Design the nut that draws the removable neck of a robot welding torch into its coupling, 600 a year, tightened by spanner to 25 Nm, which pulls with about 4.4 kN. From the nut's lower face as zero, the neck's head is 29.95 mm in diameter and carries a snap ring, 33.2 mm outside and 1.5 mm thick, whose underside is at 12 mm; the coupling has an M36 x 1.5 outside thread from 14.5 to 26 mm, where a rubber hood begins. The nut also takes the lug of a 350 A power strap, held by an M6 x 12 bolt with 5.6 mm of lug and washers under its head, at whatever angle the nut stops, and must be locked against working loose.

The strap decides much of this nut. It has to conduct, and it stops at any angle, so I turn it from C360 brass and put a tapped M6 hole in each of the six flats. The flat nearest the strap takes the bolt. A set screw in another hole locks the nut on the neck.

The flats are 45 mm across and 14 mm high. The wall from flat to bore is 7.4 mm, and the bolt reaches 6.4 mm into it, so it can't touch the neck.

A 30.2 mm bore passes the neck's head and ends in a ledge at 12 mm, which pushes up on the snap ring. The ring covers about 150 mm2 of it, so 4.4 kN gives 30 MPa. A 36.4 mm relief, 2.5 mm wide, lets the thread run out above the ledge. The top is turned down to 43 mm and bevelled, and ends 0.3 mm below the hood.

The model, in FreeCAD:

```python
"""Union nut."""

import FreeCAD as App
import Part
from FreeCAD import Vector

M6 = (6, 1)
M36F = (36, 1.5)
EDGE = 0.3
NUT_Z = 143
HOOD_Z = 169
NUT_D, NUT_AF, NUT_HEX_L, NUT_NECK, NUT_BEVEL, NUT_L = 50, 45, 14, 43, 2, HOOD_Z - NUT_Z - EDGE
NUT_BORE = 30.2
NUT_LEDGE = 12
NUT_RELIEF = (36.4, 2.5)

origin = Vector(0, 0, 0)
z_axis = Vector(0, 0, 1)

nut = Part.makeCylinder(NUT_D / 2, NUT_HEX_L)
across_flats = Part.makeBox(NUT_AF, 2 * NUT_D, NUT_HEX_L, Vector(-NUT_AF / 2, -NUT_D, 0))
for angle in (0, 60, 120):
    nut = nut.common(across_flats.rotated(origin, z_axis, angle))

neck = Part.makeCylinder(NUT_NECK / 2, NUT_L - NUT_BEVEL - NUT_HEX_L, Vector(0, 0, NUT_HEX_L))
bevel = Part.makeCone(NUT_NECK / 2, NUT_NECK / 2 - NUT_BEVEL, NUT_BEVEL, Vector(0, 0, NUT_L - NUT_BEVEL))
nut = nut.fuse(neck).fuse(bevel)

nut = nut.cut(Part.makeCylinder(NUT_BORE / 2, NUT_L))
nut = nut.cut(Part.makeCone(NUT_BORE / 2 + EDGE, NUT_BORE / 2, EDGE))

ledge = Vector(0, 0, NUT_LEDGE)
nut = nut.cut(Part.makeCylinder(M36F[0] / 2, NUT_L - NUT_LEDGE, ledge))
nut = nut.cut(Part.makeCylinder(NUT_RELIEF[0] / 2, NUT_RELIEF[1], ledge))

cross_hole = Part.makeCylinder(M6[0] / 2, 2 * NUT_AF, Vector(-NUT_AF, 0, NUT_HEX_L / 2), Vector(1, 0, 0))
for angle in (0, 60, 120):
    nut = nut.cut(cross_hole.rotated(origin, z_axis, angle))

result = nut.removeSplitter()
Part.show(result)
```
